On a chamber door, a belt-driven worm tilts the wafer stage. This part holds the motor and one end of the worm. In mm: x from the motor's mounting face toward the belt, y up from the tilt axis, z out from the door.
- Motor, 86 square, at x below 0, centred at y -146, z 61: pilot 73, M6 screws on a 69.6 square. It shifts 4 either way along z to tension the belt. Its nuts must not turn.
- Worm bearing 6203, 40 x 12: x 0 to 12, y -126, z 156. The worm pushes it toward the belt with up to 450 N m / 0.108 m = 4.2 kN; its 17 shaft passes through.
- Door: M8 screws at x 26, y -108 and -178; dowel 8 at x 38, y -108.
- Tie bar to the worm's other support, on the face y -190: M6 at x 8, z 117, 144, 171.
- Ten a year.

Motor and worm must stay parallel for the belt to run true, so one block holds both, with the bearing's seat and the motor's slots milled in one set-up. 6061-T6 cuts quickly and is light on a swinging door.

The upright wall is 16 mm thick. The bearing's seat takes 12 mm of it, and the 4 mm lip left behind stops the thrust at 4200 / (π x 40 x 4) = 8 MPa in shear.

The foot is 10 mm thick and points toward the belt. Under the motor there is no room: it comes within 14 mm of the door, while foot and M8 head need 18 mm.

The motor's screws run in slots 14.6 mm long. Pockets 10.4 mm wide keep the 10 mm nuts from turning and leave 5 mm of wall under them. The pockets' round ends would catch the nuts' corners after 3.5 mm if they were 20.4 mm long, and the motor would miss its 4 mm shift by 0.5 mm either way. They are therefore 21.6 mm long, which gives 5.6 + √(5.2² - 5²) - 2.89 = 4.1 mm. Between pocket and motor opening the wall is 1.0 mm at its thinnest.

Beside the motor's opening only 20.5 mm of wall remains. Alone it would see at least 4200 x 95 / (20.5 x 16² / 6) = 456 MPa there, far above yield. The three tie threads therefore share the thrust with the other support.

The model, in build123d:

```python
"""Motor cheek. x runs against the brief's: the belt lies toward negative x, so the brief's x 26 is -26 here."""

from build123d import *

def corners(w, h, about=(0, 0)):
    return [(about[0] + i * w / 2, about[1] + j * h / 2) for i in SIDES for j in SIDES]


UP = (0, 0, 1)
RIGHT = (1, 0, 0)
BACK = (0, 1, 0)
SIDES, MIDDLE, CUT = (-1, 1), ((0, 0),), Mode.SUBTRACT
CLEAR = {3: 3.4, 4: 4.5, 5: 5.5, 6: 6.6, 8: 9, 10: 11, 12: 14, 20: 22}
HEADS = {  # across, high
    "ISO4762": {4: (7, 4), 5: (8.5, 5), 6: (10, 6), 8: (13, 8), 10: (16, 10)},
    "ISO7380": {3: (5.7, 1.65), 4: (7.6, 2.2), 5: (9.5, 2.75), 6: (10.5, 3.3), 8: (14, 4.4)},
    "ISO4017": {12: (18, 7.5), 20: (30, 12.5)},
    "ISO4032": {6: (10, 5.2), 12: (18, 10.8)},
}
CHEEK_YS = (-190, -96)
CHEEK_T = 16
CHEEK_FOOT = 10
CHEEK_BOLT_YS = (-108, -178)
CHEEK_BOLT_X, CHEEK_DOWEL_X = CHEEK_T + 10, CHEEK_T + 22
CHEEK_TIE_ZS = (117, 144, 171)
WORM_M = 3
WHEEL_TEETH = 72
WORM_D = 36
WORM_Z = 156
WORM_Y = -(WORM_M * WHEEL_TEETH + WORM_D) / 2
STEPPER_Y, STEPPER_Z, STEPPER_HOLES = -146, 61, 69.6  # where the 425 belt is taut
BELT_TAKE_UP, CHEEK_WEB = 4, 5  # the motor slides so far either way in slots; the wall under its nuts
PLANES = {"X": (Plane.YZ, 1), "Y": (Plane.XZ, -1), "Z": (Plane.XY, 1)}  # places across X are (y, z), across Y (x, z)


def across(axis, at):
    plane, sign = PLANES[axis]
    return plane.offset(sign * at)


def outline(points, plane=Plane.XY):
    """A closed sketch through corners (u, v) or (u, v, radius)."""
    with BuildSketch(plane, mode=Mode.PRIVATE) as sketch:
        Polygon(*[p[:2] for p in points], align=None)
        for u, v, r in (p for p in points if len(p) == 3):
            fillet(sketch.vertices().sort_by_distance((u, v, 0))[0], r)
    return sketch.sketch


def prism(points, a, b, axis="Z", mode=Mode.ADD):
    extrude(outline(points, across(axis, min(a, b))), abs(b - a), dir={"X": RIGHT, "Y": BACK, "Z": UP}[axis], mode=mode)


def block(x0, x1, y0, y1, z0, z1, mode=Mode.ADD):
    with Locations(((x0 + x1) / 2, (y0 + y1) / 2, (z0 + z1) / 2)):
        Box(abs(x1 - x0), abs(y1 - y0), abs(z1 - z0), mode=mode)


def rod(d, a, b, at=MIDDLE, axis="Z", mode=Mode.ADD, place=Location()):
    with Locations([place * Location(across(axis, (a + b) / 2)) * Pos(u, v) for u, v in at]):
        Cylinder(d / 2, abs(b - a), mode=mode)


def drill(d, a, b, at=MIDDLE, axis="Z", place=Location()):
    rod(d, a, b, at, axis, CUT, place)


def slots(length, width, a, b, at, axis="Z", angle=0):
    with BuildSketch(across(axis, (a + b) / 2), mode=Mode.PRIVATE) as sketch:
        with Locations(*at):
            SlotOverall(length, width, rotation=angle)
    extrude(sketch.sketch, abs(b - a) / 2, both=True, mode=CUT)


def cheek(side):
    with BuildPart() as part:  # x = 0 is its inner face
        (low, high), top = CHEEK_YS, WORM_Z + 30
        prism([(low, 0), (high, 0), (high, top, 20), (low, top)], 0, side * CHEEK_T, "X")
        block(0, side * (CHEEK_T + 30), low, high, 0, CHEEK_FOOT)
        drill(40, 0, side * 12, [(WORM_Y, WORM_Z)], "X")
        drill(32, 0, side * CHEEK_T, [(WORM_Y, WORM_Z)], "X")
        drill(CLEAR[8], 0, CHEEK_FOOT, [(side * CHEEK_BOLT_X, y) for y in CHEEK_BOLT_YS])
        drill(8, 0, CHEEK_FOOT, [(side * CHEEK_DOWEL_X, CHEEK_BOLT_YS[0])])
        drill(6, low, low + 16, [(side * CHEEK_T / 2, z) for z in CHEEK_TIE_ZS], "Y")
    return part.part


with BuildPart() as part:  # NEMA 34; the motor is pulled toward the door to tension the belt, and its nuts can't turn in their slots
    screws, nut = corners(STEPPER_HOLES, STEPPER_HOLES, (STEPPER_Y, STEPPER_Z)), HEADS["ISO4032"][6][0] + 0.4
    add(cheek(-1))
    slots(73.5 + 2 * BELT_TAKE_UP, 73.5, -CHEEK_T, 0, [(STEPPER_Y, STEPPER_Z)], "X", 90)
    slots(CLEAR[6] + 2 * BELT_TAKE_UP, CLEAR[6], -CHEEK_T, 0, screws, "X", 90)
    slots(nut + 3.2 + 2 * BELT_TAKE_UP, nut, -CHEEK_T, -CHEEK_WEB, screws, "X", 90)  # the round ends clear the nuts' corners

result = part.part
```
